Where a robot's mains lead leaves its carrying arm, it has to turn down to the plug without kinking. Design the support under that bend.

The arm has two side plates with inner faces 42 mm apart and their lower edge at z = 651 mm above the floor. Measured backward from the arm's hinge, a clamp holds the lead until y = 265, level, with its axis at z = 673. The plug hangs straight down at y = 478. The lead is 16 mm thick and may not bend tighter than eight times that.

It bears the lead and plug, about 20 N; the site's own cable hangs from another part. The plug sways all day as the machine works. 300 a year.

Eight diameters are 128 mm, and that fixes the curve: a lead that is vertical at y = 478 must start to bend at y = 350. The support's upper face therefore has a radius of 120 mm, which puts the lead's axis on 128.

A strip of 3 mm S355, laser-cut and rolled, does this. It is 42 mm wide, so it fits between the side plates and can be welded to both. Ahead of the bend it has 40 mm of flat, where the lead settles before it turns.

The curve covers only 22 degrees. There its underside is at z = 653, just inside the side plates' lower edge, so nothing sticks out to be knocked off. Beyond that the lead hangs free under the plug's weight, and whether its own bend stays above 128 mm has to be tested. A full quarter circle would hang far below the arm.

The lead leaves the strip over its rear end, and rubs there as the plug sways. A square cut edge, with no radius at all, can wear through the sheath of a live lead. So the upper edge of that end is ground to a radius of 2 mm, and smoothed, before the strip is welded in and painted. The rounding takes up the last degree of the curve.

The part in build123d (millimetres):

```python
"""Lead rest."""

import math
from functools import cache
from build123d import *

T3 = 3.04
CABLE_ARM_HALF = 21
PLUG = (0, -1178, 515)


def panel(points):
    """A flat face through corners (x, y, z), each with a radius as a fourth number if it is round."""
    edges, ends = [], []
    for k, p in enumerate(points):
        here, before, after = (Vector(*tuple(q)[:3]) for q in (p, points[k - 1], points[(k + 1) % len(points)]))
        if len(tuple(p)) == 3:
            ends.append((here, here))
            continue
        a, b = (before - here).normalized(), (after - here).normalized()
        half, radius = math.acos(a.dot(b)) / 2, p[3]
        ends.append((here + a * (radius / math.tan(half)), here + b * (radius / math.tan(half))))
        edges.append(Edge.make_three_point_arc(ends[-1][0], here + (a + b).normalized() * (radius / math.sin(half) - radius), ends[-1][1]))
    edges += [Edge.make_line(ends[k - 1][1], ends[k][0]) for k in range(len(ends)) if (ends[k - 1][1] - ends[k][0]).length > 1e-6]
    return Face(Wire.combine(edges)[0])


def symmetric(points):
    """The corners of one half, followed by their mirror image in the first coordinate."""
    return [*points, *[(-p[0], *p[1:]) for p in reversed(points)]]


RIGHT = (1, 0, 0)
AHEAD = (0, 1, 0)
LEAD_D, LEAD_Z, LEAD_BEND, SADDLE_ANGLE = 16, 673, 128, 22  # the lead runs level from its clamp, and over a saddle to the plug
SADDLE_CREST = PLUG[1] + LEAD_BEND


@cache
def make_lead_rest():
    """A saddle between the arm's sides, which leads the mains lead down at eight diameters' radius.
    Here y runs forward, and the arm's hinge is at y = -700; z is the height above the floor."""
    top = LEAD_Z - LEAD_D / 2
    section = panel(symmetric([(CABLE_ARM_HALF, SADDLE_CREST, top), (CABLE_ARM_HALF, SADDLE_CREST, top - T3)]))
    with BuildPart() as part:
        extrude(section, 40, AHEAD)
        revolve(section, Axis((0, SADDLE_CREST, LEAD_Z - LEAD_BEND), RIGHT), SADDLE_ANGLE)
        fillet(part.edges().filter_by(Axis.X).group_by(Axis.Y)[0], 2)  # the lead rubs on this edge as the plug sways
    return part.part


result = make_lead_rest()
```
